Inside the PVC hull of a towed camera, a fixed wall must carry the camera on its front and one end of the electronics tray on its rear, and let five cables pass near the hull's wall. The hull's 149 mm bore ends at a shoulder, and up to 15 mm ahead of it is free. Measured from the hull's axis, two camera arms are held by M3 screws 42.8 mm to each side, at 20 mm above and 2 mm below; the tray has M4 nuts 22 mm to each side, 44 mm below. Cables of up to 4.3 mm run 53 to 60 mm from the axis, at the top and at 45 and 90° either side of it. The camera weighs 0.3 kg, the space is dry, and 60 are built a year.

The wall carries little and holds no pressure, so it can be cemented in like the hull's other PVC pieces. It is milled from 10 mm black PVC sheet to 148.8 mm diameter, which slides into the bore and stops at the shoulder; a 0.5 mm chamfer on its rear edge leads it in. Nothing in the round bore sets its angle, so a jig lines its notches up with the lamps' ports in the hull while the cement sets.

Five notches, 16 mm wide, are open to the rim and begin 50 mm from the axis. Reaching out to the hull's wall, they leave room to thread the cables through once the bulkhead is cemented in. Their inner corners have a 6 mm radius, which suits a milling cutter.

The four M3 holes for the arms are tapped through the full 10 mm, so no inserts are needed. The tray's two holes are plain, 4.5 mm, because its nuts are on the other side and the screws go in from the front.

The model, in OpenSCAD:

```openscad
// Bulkhead. z runs aft along the hull's axis from the front face, x points up and y to port.

$fn = 96;

FRONT_BORE = 149;
FIT = 0.1;  // play between bulkhead and bore, on the radius
LAMP_ANGLES = [45, -45, 90, -90];
BULKHEAD_T = 10;
BULKHEAD_D = FRONT_BORE - 2 * FIT;
BULKHEAD_LEAD = 0.5;
LANES = concat(LAMP_ANGLES, [0]);  // the four lamp cables and the camera's run aft along the wall, each through a notch
NOTCH_W = 16;
NOTCH_R = 50;
NOTCH_CORNER = 6;
TRAY_DROP = 26;
TRAY_SCREW_PITCH = 44;
TRAY_SCREW_H = 18;
TILT_RISE = 9;
BODY_W = 58;
WASHER_T = 0.8;
ARM_X = BODY_W / 2 + WASHER_T;
ARM_SCREW_X = 13;
ARM_SCREW_PITCH = 22;
CLEARANCE_M4 = 4.5;
eps = 0.01;

function corners(width, length, at = [0, 0]) =
    [for (j = [-1, 1], i = [-1, 1]) at + [i * width / 2, j * length / 2]];

ARM_SCREWS = corners(2 * (ARM_X + ARM_SCREW_X), ARM_SCREW_PITCH, at = [0, TILT_RISE]);  // to port of the hull's axis, and above it
TRAY_SCREWS = [for (side = [1, -1]) [-TRAY_DROP - TRAY_SCREW_H, side * TRAY_SCREW_PITCH / 2]];  // above the hull's axis, and to port of it

module disc() {
    r = BULKHEAD_D / 2;
    rotate_extrude($fn = 360)
        polygon([
            [0, 0],
            [r, 0],
            [r, BULKHEAD_T - BULKHEAD_LEAD],
            [r - BULKHEAD_LEAD, BULKHEAD_T],
            [0, BULKHEAD_T]
        ]);
}

module notch() {
    translate([NOTCH_R, -NOTCH_W / 2])
        offset(r = NOTCH_CORNER)
            offset(delta = -NOTCH_CORNER)
                square([3 * NOTCH_W, NOTCH_W]);
}

module bulkhead() {
    difference() {
        disc();
        translate([0, 0, -eps])
            linear_extrude(BULKHEAD_T + 2 * eps) {
                for (a = LANES)
                    rotate(a) notch();
                for (p = TRAY_SCREWS)
                    translate(p) circle(d = CLEARANCE_M4);
                for (p = ARM_SCREWS)
                    translate([p[1], p[0]]) circle(d = 3);  // M3
            }
    }
}

bulkhead();
```
